- Carries the shoulder torque of a robot from a gear's output into the side wall of its swinging arm: 120 N m at peak, both ways.
- Put in last, from outside the arm, when gear and arm are already in place.
- Measured outward from the gear's output face:
  - output disc Ø45, 3 mm proud of a fixed housing of Ø72, with eight M6 threads on Ø32 and two grease ports 5 mm each side of the axis;
  - the wall's seat at 6 mm, in a recess of Ø97, with a Ø80 bore and eight M4 threads, 9 deep, on Ø88;
  - a cover's joint plane at 27 mm.
- M6 screws are class 12.9, at 15 kN each; the M4 are stainless, at 3.7 kN.
- 300 a year.

Since the hub goes in from outside, it is a stepped plug: a Ø80 spigot that enters the wall's bore, and behind it a Ø96 flange, 5 mm thick, that lands on the seat. All sixteen screws are then driven from the same side.

The inner face has a recess of Ø45, 2 mm deep, which centres the hub on the gear and keeps it 1 mm off the fixed housing. Under the M6 heads the metal is 11 mm thick.

Friction carries the torque. The weaker circle is the outer one: 8 × 3,700 N × 0.15 × 0.044 m = 195 N m, against 120. C45 steel bears the M6 heads at 15 kN without sinking. Turning in two chuckings suits a round part with two centring diameters; the holes are drilled afterwards. A 20 mm bore keeps both grease ports within reach, and blackening protects the surface.

The part in CadQuery (millimetres):

```python
"""Shoulder hub."""

import cadquery as cq

LEAD_IN = 0.5
PILOT_PLAY = 0.04
CLEARANCE = {4: 4.5, 6: 6.6}
GEAR_20 = {"reach": 28, "output": 45, "out_circle": 32, "out_screw": 6, "out_screws": 8}  # J2
OUTPUT_SEAT = 2
NECK_HALF = 54
J2_WALL = 10
J2_SEAT = -NECK_HALF + J2_WALL
HUB_SEAT = -78
HUB_FLANGE = 96
HUB_CIRCLE = 88
HUB_SPIGOT = 80

HUB_BORE = 20
J2_OUTPUT = J2_SEAT - GEAR_20["reach"]
HUB_PILOT, HUB_THICK = J2_OUTPUT - HUB_SEAT, 11

spigot = (
    cq.Workplane("XY", origin=(0, 0, -OUTPUT_SEAT))
    .circle((HUB_SPIGOT - PILOT_PLAY) / 2)
    .extrude(OUTPUT_SEAT + HUB_THICK)
)
flange = (
    cq.Workplane("XY", origin=(0, 0, HUB_PILOT))
    .circle(HUB_FLANGE / 2)
    .extrude(HUB_THICK - HUB_PILOT)
)
output_seat = (
    cq.Workplane("XY", origin=(0, 0, -OUTPUT_SEAT))
    .circle(GEAR_20["output"] / 2)
    .extrude(OUTPUT_SEAT)
)

piece = (
    spigot.union(flange)
    .cut(output_seat)
    .faces(">Z").workplane(origin=(0, 0, HUB_THICK))
    .hole(HUB_BORE)
    .faces("<Z or >Z").edges()
    .chamfer(LEAD_IN)
)

# The holes of both bolt circles straddle the x axis.
result = (
    piece.faces(">Z").workplane(origin=(0, 0, HUB_THICK))
    .polarArray(GEAR_20["out_circle"] / 2, 180 / GEAR_20["out_screws"], 360, GEAR_20["out_screws"])
    .hole(CLEARANCE[GEAR_20["out_screw"]])
    .faces(">Z").workplane(origin=(0, 0, HUB_THICK))
    .polarArray(HUB_CIRCLE / 2, 180 / 8, 360, 8)
    .hole(CLEARANCE[4])
)
```
